This screw lifts a trailer jack. A crank turns it from above, and a nut travels down it. Heights are from the face that carries the thrust.
- Thrust: 13.3 kN of compression, taken by a hardened washer with a 15.5 mm bore. Above the washer come a ball bearing (15 mm bore) and a cap (15.3 mm bore).
- The crank's cheeks stand 15.2 mm apart. An M8 bolt through them crosses the screw at 48.8 mm and turns it with up to 31 N m.
- Nut: Tr22 × 3, 36 mm long, with a recess 23 mm across and 6 mm deep at its lower end. It goes on from the top.
- Travel at least 320 mm, with a solid stop at the lower end.
- Clear space round the lower end: 36 mm in diameter. A foot bolt crosses 482 mm below the thrust face.
- 100,000 a year.

Rolling the thread suits the volume and fixes the blank: 20 mm C45 rod, just under the 20.5 mm pitch diameter. The lower end is upset to a head 28 mm across and 5 mm high, the stop. It sits 392 mm down, which gives 356 mm of travel. The last 5 mm above it stay plain, inside the nut's recess.

The journal is turned to 14.97 mm, so the bearing slips on by hand. Where it begins, the thread's 18.5 mm core stands out as a solid shoulder: 80 mm² on the washer, or 166 MPa.

Taken as pinned over 392 mm, the screw buckles at about 78 kN, far above the load.

The 8.2 mm cross hole sits at 48.8 mm, with 10 mm of journal beyond its centre. Black zinc finishes it.

CAD program (CadQuery, mm):

```python
"""Lead screw."""

import cadquery as cq
from math import radians, tan

TRAVEL = 356
TUBE_D = 57.15  # 2 1/4 in, for the 2.29 in hole of an A-frame coupler
TUBE_Z, TUBE_L = 47, 488
TUBE_WALL = 2.7
CAP_T = 5
CAP_FLAT = 43
CAP_SLOPE = 13
THREAD_D = 22
ROD_D, RUN_OUT = 20, 5  # drawn rod, the thread's rolling blank; it stays plain above the stop head
STOP_D, STOP_H = 28, 5  # head upset on the screw's lower end, which stops the nut wound out
JOURNAL_D, JOURNAL_OVER, JOURNAL_HOLE, CHAMFER = 14.97, 10, 8.2, 1  # a slip fit, so the bearing lifts off by hand
NUT_L = 36
THRUST_T = 6
BEARING_H = 9
WASHER_T = 2.5
END_PLAY = 0.8  # between the top washer and the crank's cheeks
CHEEK_R = 19.5
CAP_Z = TUBE_Z + TUBE_L + round(((TUBE_D - CAP_FLAT) / 2 - TUBE_WALL) * tan(radians(CAP_SLOPE)), 1)
BEARING_Z = CAP_Z - THRUST_T - BEARING_H
SHOULDER_Z = BEARING_Z - THRUST_T
PIVOT_Z = CAP_Z + CAP_T + WASHER_T + END_PLAY + CHEEK_R
STOP_DROP = NUT_L + TRAVEL  # this and the next two are measured from the screw's shoulder
THREAD_L = STOP_DROP - RUN_OUT
JOURNAL_L = PIVOT_Z - SHOULDER_Z + JOURNAL_OVER

screw = (
    cq.Workplane("XY")
    .circle(JOURNAL_D / 2)
    .extrude(JOURNAL_L)
    .faces(">Z")
    .edges()
    .chamfer(CHAMFER)
)
screw = screw.union(cq.Workplane("XY").circle(THREAD_D / 2).extrude(-THREAD_L))
screw = screw.union(cq.Workplane("XY").circle(ROD_D / 2).extrude(-STOP_DROP))
screw = screw.union(
    cq.Workplane("XY").workplane(offset=-STOP_DROP).circle(STOP_D / 2).extrude(-STOP_H)
)
screw = screw.cut(
    cq.Workplane("XZ")
    .center(0, PIVOT_Z - SHOULDER_Z)
    .circle(JOURNAL_HOLE / 2)
    .extrude(THREAD_D / 2, both=True)
)

result = screw
```
